Along the right edge of a measuring table runs a housing 4160 mm long, which covers the bridge's guideway. This part is the housing's outer top edge, made in two lengths of 2080 that butt in the middle. People lean on it and sit on it: allow 900 N.

Datum: the housing's outside face (x, inward) and the table top (z, up).
- A flat bellows slides along the rail. Its edge is at x = 40, and it fills z = 9 to 35. It must neither sag nor lift out.
- A sheet-metal tray stands below, its outer face at x = 4 and its top at z = -7. It has M4 nuts at z = -18, at 280, 1040 and 1800 from the rail's front end.
- An 8 mm plate closes each end of the housing, with an M5 screw at x = 10, z = 0.

The room is dusty, and hands and hips touch the outside all day.

The rail needs one profile over its whole length, with a floor, a lip, a skirt and a screw port. That is an extrusion: one die, then saw, drill and tap. In 6063 it comes out smooth enough for powder coating.

The outside is a closed box about 34 mm wide with 4 mm walls. Someone sitting on the edge twists the rail, and a closed box resists that far better than an open angle. The outer top corner has a 25 mm radius for hips and hands.

Inward, a 4 mm floor at z = 8 reaches x = 70 and carries the bellows. A 3 mm lip from z = 37 to 40 reaches x = 60, so it covers 20 mm of the bellows' edge and leaves 2 mm above it.

A 4 mm skirt laps the tray down to z = -30 and takes three M4 screws in 4.5 mm holes. A solid lug under the box gives metal for the M5 threads, 12 deep in each end.

The model, in OpenSCAD:

```openscad
// Outer rail. The outside face is x = 0 and inward is minus x; y runs back from the front end, and z = 0 is the table top.

$fn = 96;
eps = 0.1;

HOUSING_TOP = 40;
HOUSING_HALF = 2080;
HOUSING_R = 25;
HOUSING_SCREWS = [280, 1040, 1800];
LEDGE_Z = 8;
WALL = 4;

SCREW_CLEAR = 4.5;
SCREW_Z = -18;

OUTER_PORT = [-10, 0];
PORT_D = 5;
PORT_PITCH = 0.8;
PORT_DEPTH = 12;

function unit(v) = v / norm(v);

// A closed outline through square corners [x, y, radius].
function contour(corners) = [
    for (k = [0 : len(corners) - 1])
        let (
            n = len(corners),
            points = [for (c = corners) [c.x, c.y]],
            here = points[k],
            radius = corners[k][2],
            back = unit(points[(k + n - 1) % n] - here),
            ahead = unit(points[(k + 1) % n] - here),
            centre = here + radius * (back + ahead)
        )
        for (a = radius > 0 ? [0 : 360 / $fn : 90] : [0])
            centre - radius * (ahead * cos(a) + back * sin(a))
];

// Goes down from z = 0, which is the face of the work.
module drilled(d, depth) {
    translate([0, 0, -depth])
        cylinder(d = d, h = depth + eps);
}

// A blind thread with the drilled hole under it.
module tapped(d, depth, pitch) {
    drilled(d, depth);
    drilled(d - pitch, depth + 3 * pitch);
}

module outer_rail_section() {
    difference() {
        polygon(contour([
            [0, -30, 0],
            [0, HOUSING_TOP, HOUSING_R],
            [-60, HOUSING_TOP, 1],
            [-60, HOUSING_TOP - 3, 1],
            [-34, HOUSING_TOP - 3, 0],
            [-34, LEDGE_Z, 0],
            [-70, LEDGE_Z, 1],
            [-70, LEDGE_Z - 4, 1],
            [-17, LEDGE_Z - 4, 2],
            [-17, -5, 4],
            [-WALL, -5, 0],
            [-WALL, -30, 0]
        ]));
        polygon(contour([
            [-WALL, LEDGE_Z, 1],
            [-WALL, HOUSING_TOP - WALL, HOUSING_R - WALL],
            [-30, HOUSING_TOP - WALL, 2],
            [-30, LEDGE_Z, 2]
        ]));
    }
}

module outer_rail_holes() {
    for (y = HOUSING_SCREWS)
        translate([0, y, SCREW_Z])
            rotate([0, 90, 0])
                drilled(SCREW_CLEAR, WALL + eps);

    // Ports in the front and back ends
    translate([OUTER_PORT[0], 0, OUTER_PORT[1]])
        rotate([90, 0, 0])
            tapped(PORT_D, PORT_DEPTH, PORT_PITCH);
    translate([OUTER_PORT[0], HOUSING_HALF, OUTER_PORT[1]])
        rotate([-90, 0, 0])
            tapped(PORT_D, PORT_DEPTH, PORT_PITCH);
}

difference() {
    translate([0, HOUSING_HALF, 0])
        rotate([90, 0, 0])
            linear_extrude(height = HOUSING_HALF)
                outer_rail_section();
    outer_rail_holes();
}
```
